Cables enter a robot's wrist from below and must be tied down before they reach the motor's plugs, or every bend of the joint would tug at them. Datum is the motor's axis on the wrist's top face. The cables rise through a slot, x from -20 to 20 and y from 21 to 36, and should be held at x = 0, 14 mm above the face. The motor's flange is 40 mm square. Two M4 tapped holes are at x = -31, y = 9 and y = -2. A cover encloses everything, with its walls at x = -45 and y = 43. The cables pull with up to 20 N. 500 a year.

The screws sit beside the motor and the cables in front of it, so the piece has to reach round a corner. A foot with one bend and an arm does that, cut from 2 mm DC01 and zinc plated.

The foot is 16 mm wide and lies 3 mm clear of the motor's flange. The upright web runs at y = 21 to 23, 1 mm in front of the flange. From it an arm reaches 31 mm across the slot, to 8 mm beyond the tie's place. Its lower edge is 10 mm above the face, so a tie can be threaded under it and the cables pass outside.

The arm is 8 mm high. A pull of 20 N at 23 mm from its root gives 460 N mm on an 8 × 2 mm section, 86 MPa, which DC01 bears. The arm has no notch, so the tie must be pulled tight to stay in place.

The part in build123d (millimetres):

```python
"""Tie bracket, lying on its web.

x is the brief's x, y is the height above the wrist's top face plus 48, and z runs from the web's front, at the brief's y = 23, back toward the motor.
"""

import math
from typing import NamedTuple
from build123d import *

class Hub(NamedTuple):
    """A circle that an outline wraps round."""
    u: float
    v: float
    r: float


class Holes(NamedTuple):
    """Like holes. kind: "drilled", "tapped" or "reamed"; sink: the counterbore's diameter and depth."""
    side: str
    level: float
    spots: list
    d: float
    depth: float
    kind: str = "drilled"
    blind: bool = False
    sink: tuple = (0, 0)


class Aslant(NamedTuple):
    """Holes in a face of its own, which lies at that place."""
    at: Location
    holes: Holes


class Mouth(NamedTuple):
    """A 30 degree lead-in to a bore of diameter d that an O-ring enters."""
    side: str
    level: float
    at: tuple
    d: float


class Ramp(NamedTuple):
    """The shallow lead-in of ISO 3601-2 at the mouth of the O-ring's gland round a pilot of diameter d."""
    side: str
    level: float
    at: tuple
    d: float


class Bore(NamedTuple):
    """A stepped bore, widest first: (diameter, depth) or, for a seat with a lead-in, (diameter, depth, H7)."""
    side: str
    level: float
    at: tuple
    steps: list


class Flat(NamedTuple):
    """A milled face or slot: area is (u0, v0, u1, v1, corner radius), rise the height that is cleared above it."""
    side: str
    level: float
    area: tuple
    rise: float = 4


class Spigot(NamedTuple):
    """A round boss of diameter d, milled free out to the diameter clear."""
    side: str
    level: float
    at: tuple
    d: float
    clear: float
    rise: float


class Groove(NamedTuple):
    """A face groove for an O-ring of bore d."""
    side: str
    level: float
    at: tuple
    d: float


class Sheet(NamedTuple):
    """A flat piece, or the web of a bent one. holes: (diameter, spots); taps: (thread, spots)."""
    t: float
    outline: list
    holes: list = []
    taps: list = []
    windows: list = []
    flanges: list = []


class Flange(NamedTuple):
    """Bent up from the web's edge a-b, inside radius t; its sizes run along that edge and up from the underside."""
    a: tuple
    b: tuple
    outline: list
    holes: list = []
    taps: list = []
    windows: list = []


def grid(us, vs):
    return [(u, v) for u in us for v in vs]


def disc(r, at=(0, 0)):
    return [Hub(*at, r)]


def panel(u0, v0, u1, v1, r):
    return [(u0, v0, r), (u1, v0, r), (u1, v1, r), (u0, v1, r)]


def gland(pilot):
    """The recess for an O-ring round the root of a pilot."""
    return (pilot + 2 * GLAND_DEPTH, GLAND_W)


DRAFT = 1.2
LEAD_IN = 0.6
MOUTH_W = 1
CORD, GLAND_DEPTH, GLAND_W = 2, 1.5, 3  # O-rings are squeezed 25% and fill 70% of their gland
RAMP_L, RAMP_ANGLE = 1.4, 20  # a gland's lead-in opens wider than the ring on its pilot
CENTRE = (0, 0)
PITCH = {2.5: 0.45, 3: 0.5, 4: 0.7, 5: 0.8, 6: 1.0, 8: 1.25, 10: 1.5, 12: 1.75, 14: 2.0, 16: 2.0}
WRIST_TOP = 48
TIE_BRACKET_Y, TIE_Z = 23, 62  # the web's front and the tie's height; the cables are held on the wrist's side of the joint
TIE_TAPS = Holes("+Z", WRIST_TOP, grid((-31,), (9, -2)), 4, 11, "tapped")
TIE_BRACKET = Sheet(2, [(-39, WRIST_TOP + 4, 0), (-23, WRIST_TOP + 4, 0), (-23, TIE_Z - 4, 2), (8, TIE_Z - 4, 2), (8, TIE_Z + 4, 2), (-39, TIE_Z + 4, 3)],
                    flanges=[Flange((-39, WRIST_TOP + 4), (-23, WRIST_TOP + 4), panel(0, 4, 16, 32, 0),
                                    holes=[(4.5, [(8, TIE_BRACKET_Y - y) for _, y in TIE_TAPS.spots])])])


def way(side):
    return Vector(*((side[1] == axis) * int(side[0] + "1") for axis in "XYZ"))


def point(side, level, spot):
    place = list(spot)
    place.insert("XYZ".index(side[1]), level)
    return Vector(*place)


def on(side, level, spot=CENTRE, turn=0):
    """A place whose z points out of that side."""
    return Plane(point(side, level, spot), (0, 1, 0) if side[1] == "X" else (1, 0, 0), way(side)).location * Rot(0, 0, turn)


def corners(outline, inset=0.0):
    """Start, middle and end of the arc at each corner and hub, anticlockwise."""
    if sum(a[0] * b[1] - a[1] * b[0] for a, b in zip(outline, outline[1:] + outline[:1])) < 0:
        outline = outline[::-1]
    normals, arcs = [], []
    for a, b in zip(outline, outline[1:] + outline[:1]):
        run = Vector(b[0] - a[0], b[1] - a[1])
        step = a[2] * isinstance(a, Hub) - b[2] * isinstance(b, Hub)
        normals.append(run.normalized().rotate(Axis.Z, -math.degrees(math.acos(step / run.length))))
    for node, before, after in zip(outline, normals[-1:] + normals, normals):
        centre, r = Vector(node[0], node[1]), node[2]
        turn = math.degrees(math.atan2(before.cross(after).Z, before.dot(after)))
        if isinstance(node, Hub):
            turn %= 360
        else:
            r = math.copysign(r, turn)
            centre -= (before + after) * (r / (1 + before.dot(after)))
        arcs.append([centre + n * (r - inset) for n in (before, before.rotate(Axis.Z, turn / 2), after)])
    return arcs


def profile(outline, inset=0.0):
    """The sketch of an outline."""
    with BuildSketch() as sketch:
        if len(outline) == 1:
            with Locations(outline[0][:2]):
                Circle(outline[0].r - inset)
        else:
            arcs = corners(outline, inset)
            with BuildLine():
                for arc, following in zip(arcs, arcs[1:] + arcs[:1]):
                    if (arc[0] - arc[2]).length > 1e-6:
                        ThreePointArc(*arc)
                    if (arc[2] - following[0]).length > 1e-6:
                        Line(arc[2], following[0])
            make_face()
    face = sketch.face()
    return face if face.normal_at().Z > 0 else -face


def boss(side, level, outline, height, edge=0.0, inset=0.0, draft=DRAFT):
    """An outline raised from a level toward a side, with draft and a rounded rim."""
    if side in ("-X", "+Y", "-Z"):
        outline = [Hub(n.u, -n.v, n.r) if isinstance(n, Hub) else (n[0], -n[1], n[2]) for n in outline]
    with BuildPart() as raised:
        extrude(profile(outline, inset), height, taper=draft)
        if edge:
            fillet(raised.faces().sort_by(Axis.Z)[-1].edges(), edge)
    return on(side, level) * raised.part


def spun(points):
    """The solid that a closed (radius, z) polygon sweeps round z."""
    with BuildPart() as solid:
        with BuildSketch(Plane.XZ):
            with BuildLine():
                Polyline([p for p, q in zip(points, points[1:] + points[:1]) if p != q], close=True)
            make_face()
        revolve(axis=Axis.Z)
    return solid.part


def tap_drill(d):
    return round(d - PITCH[d] + 0.001, 1)


def removed(cut):
    """The solids that a machined feature takes away."""
    if isinstance(cut, Aslant):
        return [cut.at * solid for solid in removed(cut.holes)]
    if isinstance(cut, Mouth):
        r = cut.d / 2 + MOUTH_W
        return [on(cut.side, cut.level, cut.at) * spun([(0, 0), (r, 0), (r - 2, -2 * math.sqrt(3)), (0, -2 * math.sqrt(3))])]
    if isinstance(cut, Ramp):
        r, flare = gland(cut.d)[0] / 2, RAMP_L * math.tan(math.radians(RAMP_ANGLE))
        return [on(cut.side, cut.level, cut.at) * spun([(0, 0), (r + flare, 0), (r - flare, -2 * RAMP_L), (0, -2 * RAMP_L)])]
    if isinstance(cut, Flat):
        u0, v0, u1, v1, r = cut.area
        outline = disc(r, (u0 + r, v0 + r)) if max(u1 - u0, v1 - v0) < 2 * r + 1e-6 else panel(*cut.area)
        return [boss(cut.side, cut.level, outline, cut.rise, draft=0)]
    if isinstance(cut, Spigot):
        r, top = cut.d / 2, cut.rise
        return [on(cut.side, cut.level, cut.at) * spun([(r, 0), (cut.clear / 2, 0), (cut.clear / 2, top), (r - LEAD_IN, top), (r, top - LEAD_IN)])]
    if isinstance(cut, Groove):
        return [on(cut.side, cut.level, cut.at) * rod(cut.d + CORD + GLAND_W, -GLAND_DEPTH, 0, cut.d + CORD - GLAND_W)]
    if isinstance(cut, Bore):
        steps, spots = cut.steps, [cut.at]
    else:
        steps, spots = [step for step in (cut.sink, (cut.d, cut.depth)) if step[0]], cut.spots
        if cut.blind and cut.kind == "tapped":
            steps.append((tap_drill(cut.d), cut.depth + 2 * PITCH[cut.d]))
        if cut.blind and cut.kind == "reamed":
            steps[-1] = (cut.d, cut.depth + 1)
    wall, top = [(0, 0)], 0
    for d, depth, *seat in steps:
        wall += [(d / 2 + LEAD_IN, top), (d / 2, top - LEAD_IN)] if seat else [(d / 2, top)]
        wall.append((d / 2, top := -depth))
    hole = spun(wall + [(0, top)])
    return [on(cut.side, cut.level, spot) * hole for spot in spots]


def machine(*cuts):
    """Takes faces, bores and holes off the part that is being built."""
    if cuts:
        add([solid for cut in cuts for solid in removed(cut)], mode=Mode.SUBTRACT)


def blank(sheet, tapped=True):
    """The sketch of a web or flange with its holes and windows."""
    with BuildSketch() as sketch:
        add(profile(sheet.outline))
        for window in sheet.windows:
            add(profile(window), mode=Mode.SUBTRACT)
        for d, spots in sheet.holes + sheet.taps * tapped:
            with Locations(*spots):
                Circle(d / 2, mode=Mode.SUBTRACT)
    return sketch.sketch


def flange_plane(flange, t):
    """The inner face of a flange: x along its bend, y up, z outward."""
    along = (Vector(flange.b) - Vector(flange.a)).normalized()
    out = along.cross(Vector(0, 0, 1))
    return Plane(Vector(flange.a) + out * t, along, out)


def sheet_piece(sheet, *cuts):
    t = sheet.t
    with BuildPart() as piece:
        extrude(blank(sheet), t, dir=(0, 0, 1))
        for flange in sheet.flanges:
            plane, a = flange_plane(flange, t), Vector(flange.a)
            with BuildSketch(plane.offset(-t)):
                Rectangle((Vector(flange.b) - a).length, t, align=Align.MIN)
            revolve(axis=Axis(a + Vector(0, 0, 2 * t), -plane.x_dir), revolution_arc=90)
            extrude(plane * blank(flange), t, dir=plane.z_dir)
        machine(*cuts)
    return piece.part


def rod(d, start, end, bore=0):
    return spun([(bore / 2, start), (d / 2, start), (d / 2, end), (bore / 2, end)])


result = sheet_piece(TIE_BRACKET)
```
